Design the rod that carries a slider's push to the lever of a powered ankle trainer. It joins two parallel 8 mm journals, 107 mm apart, through pressed-in bronze bushes with a 10 mm outside diameter, a 3 mm long seat and a 14 mm flange, 1 mm thick. The two journals' shoulders lie in one plane, and between each shoulder and its retaining clip there are 4.34 mm for link, flange and play. The force reverses at every stroke and reaches 450 N; at the slider's end a guard wall runs 12 mm below the journal's centre. It works indoors, lightly greased, and 3,000 are needed a year.

Both journals are parallel, their shoulders lie in one plane and the room between shoulder and clip is 4.34 mm, so a flat strip does the job. With 3.04 mm sheet and the 1 mm bush flange, 0.3 mm of play remains. I laser cut it from S235 and drill and ream both eyes in one jig, which holds the 107 mm and keeps the bores parallel. Zinc plating protects it.

The eyes have a 10 mm radius, which leaves 2 mm to the guard. Around a 10 mm seat that is 10 x 3.04 = 30 mm² of steel, or 15 MPa at 450 N. Pushing is the harder case: a 14 mm waist buckles at about π² x 210,000 x 32.8 / 107² = 5,900 N, thirteen times the load. Radii of 10 mm blend waist and eyes, and each seat is chamfered on one side to lead the bush in.

The part in build123d (millimetres):

```python
"""Link."""

from build123d import *

SHEET = 3.04
LEAD_IN = 0.3  # chamfer on seats and bores
BUSH_SEAT_D = 10
LINK_L, LINK_EYE_R, LINK_WAIST = 107, 10, 14


def link_outline():
    with BuildSketch() as sketch:
        with Locations((0, 0), (LINK_L, 0)):
            Circle(LINK_EYE_R)
        Rectangle(LINK_L, LINK_WAIST, align=(Align.MIN, Align.CENTER))
        fillet([v for v in sketch.vertices() if abs(abs(v.Y) - LINK_WAIST / 2) < 0.01], 10)
    return sketch.sketch


with BuildPart() as part:
    extrude(link_outline(), amount=SHEET)
    with Locations((0, 0, SHEET), (LINK_L, 0, SHEET)):
        CounterSinkHole(BUSH_SEAT_D / 2, BUSH_SEAT_D / 2 + LEAD_IN, SHEET, 90)

result = part.part
```
